- Datum: middle of the lid's ceiling, z up; the lid is shut. The part hangs from that ceiling, glued on by its upper face.
- It makes a dark chamber over eight sample tubes. The lid is white and passes light.
- Below it stands a black block: top 73 x 17 mm at z = -10.9, with a 45° chamfer down to 76 x 20 mm at the deck, z = -12.4.
- Tube rims: a row 70 x 7 mm at z = -3.9. The tubes need a light push into their wells. Some have caps up to 3 mm high, and the lid must still shut.
- Three magnets, 20 x 5 x 5 mm, at (±25, -12.5) and (25, 12.5), undersides at z = -8.8. Crosses on the ceiling reach 3.6 mm down over them.
- Room inside the lid: 95 x 42 mm, between the front wall and the hinge's ribs, which begin at y = 19.6.
- Wiped with water and 70% ethanol.
- 1,500 a year.

One piece has to seal, push and give way, so it is black EPDM of 40 Shore A, compression moulded.

The seal is a lip 0.85 mm thick and 2.5 mm wide round a mouth of 74 x 18 mm. Free, its underside lies at z = -11.9. The chamfer reaches that width at z = -11.4, so the lip is bent up by 0.5 mm all round.

The chamber's floor, uppermost in use, is also 0.85 mm thick. It is dished by 1.5 mm, and its flat middle, 71 x 10 mm, lies 0.8 mm below the rims, so it presses open tubes home. Over a 3 mm cap it folds up toward the ceiling with 0.05 mm left. A small channel vents the space behind it.

The magnets drop into pockets from above, with 1 mm of rubber between them and the chamber. The thick sides that hold them also stiffen the hood. Plug and ring of the mould part at the lip's edge, and the rubber is peeled off the plug.

The part in build123d (millimetres):

```python
"""Hood. Black rubber cap whose thin floor springs the tubes home and gives way to their caps; its origin is the middle of its upper face."""

from math import atan, degrees
from build123d import *

DOWN = (Align.CENTER, Align.CENTER, Align.MAX)
TOP = 100
LID_ROOF = 1.6
CEILING = TOP - LID_ROOF
HOOD_L, HOOD_W, HOOD_R, HOOD_SHOULDER, HOOD_BRIM, HOOD_BRIM_T = 84, 32, 6, 88.6, 0.8, 4
POCKET_L, POCKET_W, POCKET_R, BEAD_W = 74, 18, 2, 3.4
BEAD_Z = 86.5
HOOD_SKIN, LIP_W, VENT = 0.85, 2.5, 2
DISH_W, DISH_H, DISH_PRESS = 4, 1.5, 0.8
MAGNET_L = 20
MAGNET_W = 5
MAGNET_X = 25
LID_MAGNET_Y = 12.5
LID_MAGNET_Z = 89.6
CATCHES = (-MAGNET_X, MAGNET_X)
LID_MAGNETS = [*[(x, -LID_MAGNET_Y) for x in CATCHES], (MAGNET_X, LID_MAGNET_Y)]  # the third works the lid's Hall sensor
TUBE_TOP = 94.5


def over_dish(z):
    """The room over the hood's dished floor, whose flat middle lies at z, up to the lid's ceiling."""
    length, radius = POCKET_L + 2 * LIP_W, POCKET_R + LIP_W
    with BuildPart() as room:
        with BuildSketch(Plane.XY.offset(z + DISH_H - CEILING)) as edge:
            RectangleRounded(length, POCKET_W, radius)
        extrude(amount=CEILING - z - DISH_H)
        extrude(edge.sketch, amount=-DISH_H, taper=degrees(atan(DISH_W / DISH_H)))
    return room.part


def hood_chamber():
    """Its mouth is framed by a thin lip, which the block's chamfer bends up by 0.5."""
    with BuildPart() as chamber:
        for length, width, radius, low, high in (
                (POCKET_L, POCKET_W, POCKET_R, BEAD_Z, BEAD_Z + HOOD_SKIN),
                (POCKET_L + 2 * LIP_W, POCKET_W + 2 * LIP_W, POCKET_R + LIP_W, BEAD_Z + HOOD_SKIN, HOOD_SHOULDER),
                (POCKET_L + 2 * LIP_W, POCKET_W, POCKET_R + LIP_W, HOOD_SHOULDER, CEILING)):
            with BuildSketch(Plane.XY.offset(low - CEILING)):
                RectangleRounded(length, width, radius)
            extrude(amount=high - low)
        add(over_dish(TUBE_TOP - DISH_PRESS), mode=Mode.SUBTRACT)
    return chamber.part


def hood_hollows():
    """What is sunk into the hood's upper face: the room over its floor, a vent for that, and the magnets' pockets."""
    with BuildPart() as hollows:
        add(over_dish(TUBE_TOP - DISH_PRESS + HOOD_SKIN))
        with Locations((0, HOOD_W / 2)):
            Box(VENT, HOOD_W, VENT / 2, align=DOWN)
        with Locations(*LID_MAGNETS):
            Box(MAGNET_L, MAGNET_W, CEILING - LID_MAGNET_Z, align=DOWN)
    return hollows.part


with BuildPart() as hood:
    for length, width, radius, deep, edge in (
            (HOOD_L + 2 * HOOD_BRIM, HOOD_W + 2 * HOOD_BRIM, HOOD_R + HOOD_BRIM, HOOD_BRIM_T, 0.5),
            (HOOD_L, HOOD_W, HOOD_R, CEILING - HOOD_SHOULDER, 0.8),
            (POCKET_L + 2 * BEAD_W, POCKET_W + 2 * BEAD_W, POCKET_R + BEAD_W, CEILING - BEAD_Z, 1)):
        with BuildSketch():
            RectangleRounded(length, width, radius)
        extrude(amount=-deep)
        fillet(hood.faces().sort_by(Axis.Z)[0].edges(), edge)
    add([hood_chamber(), hood_hollows()], mode=Mode.SUBTRACT)

result = hood.part
```
